By this part a plasma cleaner hangs from a microscope's port. It also seals the front of the cleaner's quartz tube. Depths run back from the port's sealing face.

- Port: KF40, ISO 2861, clamped.
- Tube: 30 mm outside, starting at 7 mm. It floats in an O-ring 30 × 2.5.
- Liner: sits in the tube's end from 6.5 mm, on an M10 × 0.75 stub 4 mm long.
- Three M5 rods on a 28 mm radius, one straight below the axis, each pulling 4 kN. Nuts and 9 mm washers go in front. Behind, 9.5 mm spacers end at 19.5 mm, with pilots 6.96 × 1.6 mm that align the tube's sockets.
- RF coil: 35 mm across, from 20.7 mm.
- A guard of 68.2 mm bore slides over everything.
- Knock: 85 N, 90 mm back.
- Vacuum and oxygen radicals inside; leakage under 1e-8 mbar l/s.
- 300 a year.

The flange is turned from 304L bar, and the rod holes are milled afterwards. Its sealing face resists scratches better than aluminium would.

The tube's socket is 30.4 mm wide, which leaves 0.2 mm round the glass. A 33.9 mm groove squeezes the O-ring from 2.5 to 1.95 mm, or 22%. The 4 mm floor takes the liner's thread.

The collar is 66 mm across. The washers reach 32.5 mm from the axis, so they just find a full seat, and the guard still passes with 1.1 mm to spare. Seats of 7 × 2 mm centre the spacers; the 5.3 mm holes leave the rods free.

A flat collar would stand 1.2 mm from the coil's turns. The dish leaves 5 mm, so the steel takes less of the field.

The knock's 85 N × 70 mm = 6 N m adds 6 / (1.5 × 0.028) = 143 N to the worst rod, far below its 4 kN.

The part in CadQuery (millimetres):

```python
"""Outlet flange."""

from math import radians, tan
import cadquery as cq

EDGE, FINE_EDGE = 0.4, 0.2  # broken edges of machined pieces
M5_CLEAR = 5.3
KF40_D, KF40_NECK = 55, 44.5
KF40_RECESS = 41.2
KF_RIM, KF_TAPER, KF_RECESS_DEEP = 3, 15, 2.5
KF_BLEND = 0.8  # from the flange's back into its neck
TUBE_Y = 7
SOCKET_D, TUBE_PLAY = 30.4, 0.5  # the tube floats in its O-rings, with this play at each end
GROOVE_D = 33.9
GROOVE_W, GROOVE_LAND = 3.3, 2.5  # land: from the socket's floor
FRONT_FLOOR = TUBE_Y - TUBE_PLAY
LINER_THREAD = 10
COLLAR_D, COLLAR_Y, COLLAR_END_Y = 66, 15.5, 19.5  # on the outlet flange
DISH_Y, DISH_D, DISH_RIM_D = 14.5, 38, 45  # the collar is dished away from the coil
ROD_R, ROD_FIRST = 28, 30  # their circle, and the first one's angle
SPACER_SEAT, SPACER_SEAT_DEEP = 7, 2  # pilots in block and flange keep the tube's two sockets in line


def kf_back(flange, d):
    """How thick a KF flange is at diameter d."""
    return KF_RIM + (flange - d) / 2 * tan(radians(KF_TAPER))


def kf_outline(flange, recess, neck):
    """A KF flange with its face on z = 0, from the floor of the recess round to the neck."""
    inside, outside = recess / 2, flange / 2
    return [(inside, KF_RECESS_DEEP), (inside, FINE_EDGE), (inside + FINE_EDGE, 0), (outside - FINE_EDGE, 0), (outside, FINE_EDGE),
            (outside, KF_RIM), (neck / 2, kf_back(flange, neck))]


def tube_socket(mouth, floor):
    """The outline of a socket for the quartz tube, from its lead-in past the O-ring groove to the liner's thread in its floor."""
    r = SOCKET_D / 2
    near, far = floor + GROOVE_LAND + GROOVE_W, floor + GROOVE_LAND
    return [(r + 0.5, mouth), (r, mouth - 1), (r, near), (GROOVE_D / 2, near), (GROOVE_D / 2, far), (r, far), (r, floor), (LINER_THREAD / 2, floor)]


r = COLLAR_D / 2
flange = (
    cq.Workplane("XZ")
    .polyline([
        *kf_outline(KF40_D, KF40_RECESS, KF40_NECK),  # KF40
        (KF40_NECK / 2, COLLAR_Y), (r - EDGE, COLLAR_Y), (r, COLLAR_Y + EDGE), (r, COLLAR_END_Y - EDGE), (r - EDGE, COLLAR_END_Y),
        (DISH_RIM_D / 2, COLLAR_END_Y), (DISH_D / 2, DISH_Y), *tube_socket(DISH_Y, FRONT_FLOOR), (LINER_THREAD / 2, KF_RECESS_DEEP)])
    .close()
    .revolve(360, (0, 0, 0), (0, 1, 0))
)

# both ends of the neck
flange = (
    flange.edges("%CIRCLE")
    .filter(lambda e: abs(e.radius() - KF40_NECK / 2) < 1e-4)
    .fillet(KF_BLEND)
)

# for the tie rods and their spacers' pilots
flange = (
    flange.faces(">Z").workplane(origin=(0, 0, COLLAR_END_Y))
    .polarArray(ROD_R, ROD_FIRST, 360, 3)
    .cboreHole(M5_CLEAR, SPACER_SEAT, SPACER_SEAT_DEEP, COLLAR_END_Y - COLLAR_Y)
)

result = flange
```
